The thumb of a prosthetic hand swings on this pivot, and its 0.8 mm tendon has to run along the swing axis, so that swinging neither pulls nor slackens it. Taking the palm's underside as zero, the palm has a 6.1 mm bore from 0 to 16.5 mm. A 1.5 mm washer follows, then the thumb's base with a 6.1 mm bore, 13 mm deep. An M3 screw comes in square to the axis at 12 mm; its tip stops 2 mm from the axis and must keep the pivot from dropping or turning. It should draw out downward by hand tools. The thumb tilts on it with up to 1.2 N m. Thirty a year, for dry rooms.

A pivot with a tendon in its middle is a tube, and drawn brass of 6 × 1 mm comes in the right size and slides well in plastic. It needs only sawing, a countersink, one drilled hole and tumbling, which rounds the edges that the line might touch.

The length is 33.5 mm: 12.5 mm in the thumb's base, 18 mm through washer and palm, and 3 mm standing out below, to be gripped. The 4 mm bore leaves ample room for the line, and its lower mouth is countersunk to 5 mm where the tendon comes in at a slant.

The screw's tip stands in a 3.1 mm hole, 15 mm from the lower end and through one wall only. The tip ends flush with the bore, clear of the line.

If the tube took all the tilting alone, 1200 N mm over a section modulus of 17 mm³ would give 71 MPa. The screw's hole, 4.5 mm down in the palm's bore, leaves only 8.7 mm³ when the thumb tilts toward or away from the screw. Even the full 1200 N mm would give 138 MPa there, which drawn brass still bears.

The model, in CadQuery:

```python
"""Thumb pivot. It stands on z = 0, which is 3 mm below the palm's underside.
WRIST and the names that end in _Z or _Z0 are heights in the whole hand, where that underside is at 140."""

import cadquery as cq

WRIST = 147
DECK = 3
CAP_T = 4
BASE_Z0 = 158
PIVOT_D = 6
PIVOT_WALL = 1
PIVOT_IN_BASE = 12.5
PIVOT_OUT, PIVOT_MOUTH = 3, 5  # it stands out under the palm, to be gripped
PIVOT_SCREW_Z = 152
PIVOT_CROSS_D = 3.1
TENON_Z = WRIST - DECK - CAP_T
PIVOT_Z = TENON_Z - PIVOT_OUT
PIVOT_L = BASE_Z0 + PIVOT_IN_BASE - PIVOT_Z
PIVOT_CROSS_PLACE = (0, -PIVOT_D / 2, PIVOT_SCREW_Z - PIVOT_Z)

tube = (
    cq.Workplane("XY")
    .circle(PIVOT_D / 2)
    .circle(PIVOT_D / 2 - PIVOT_WALL)
    .extrude(PIVOT_L)
    .faces("<Z")
    .edges(cq.selectors.RadiusNthSelector(0))
    .chamfer((PIVOT_MOUTH - PIVOT_D) / 2 + PIVOT_WALL)
)

# through one wall only
cross_hole = (
    cq.Workplane("XZ", origin=PIVOT_CROSS_PLACE)
    .circle(PIVOT_CROSS_D / 2)
    .extrude(-PIVOT_D / 2)
)

result = tube.cut(cross_hole)
```
